- Two of these hold up the front edge of an electronics deck inside a mobile robot; the rear edge is screwed to the frame.
- Below: a steel chassis plate 4 mm thick, with an M4 x 12 button screw coming up through it.
- Above: the deck, 2 mm thick, with an M4 x 8 button screw going down through it. Its underside lies 125 mm above the plate.
- Both screws are on one vertical axis.
- Load: about 10 N of boards, and up to 100 N when a technician leans on the deck.
- Cables are tied round it, so it must have no sharp edges.
- Dry, indoors. 200 a year.

This is a spacer in compression, and 100 N is nothing for any metal bar of useful size. What sets the diameter is the seat. At 12 mm, the end face leaves a ring about 3.5 mm wide round an M4 thread, so the post stands square on the plate.

I take bright 6061 bar, which is already round and smooth enough for cable ties. Only the ends need work: faced to 125 mm, chamfered 0.5 mm, drilled and tapped. The lower screw reaches 8 mm into the post and the upper one 6 mm. Both threads are 11 mm deep, so neither screw bottoms and the post fits either way up.

The model, in build123d:

```python
"""Deck post."""

from build123d import *

PLATE_T = 4
TAP_DRILL = {2: 1.6, 3: 2.5, 4: 3.3, 5: 4.2}
UNDERSIDE = 21
FLOOR = UNDERSIDE + PLATE_T
DECK_Z = 150
CUT = Mode.SUBTRACT
Z = Vector(0, 0, 1)


def rod(d, at, way, length):
    return Solid.make_cylinder(d / 2, length, Plane(at, z_dir=way))


def facing(at, way):
    return Plane(at, z_dir=way).location


def bore(d, places, depth, above=0):
    """Holes into the part being built, against the z of each place."""
    add([at * rod(d, (0, 0, above), -Z, depth + above) for at in places], mode=CUT)


def tapped(m, places, depth):
    """Blind threads, with the tap drill's run-out."""
    bore(m, places, depth)
    bore(TAP_DRILL[m], places, depth + 0.6 * m)


def lathe_part(profile):
    with BuildPart() as p:
        with BuildSketch(Plane.XZ):
            Polygon(*profile, align=None)
        revolve(axis=Axis.Z)
    return p.part


def post_profile(d, length):
    return [(0, 0), (d / 2 - 0.5, 0), (d / 2, 0.5), (d / 2, length - 0.5), (d / 2 - 0.5, length), (0, length)]


def post(d, length, m):
    """A round spacer, tapped at both ends."""
    with BuildPart() as p:
        add(lathe_part(post_profile(d, length)))
        tapped(m, [facing((0, 0, 0), -Z), Pos(0, 0, length)], 2 * m + 3)
    return p.part


DECK_POST = (12, DECK_Z - FLOOR, 4)

result = post(*DECK_POST)
```
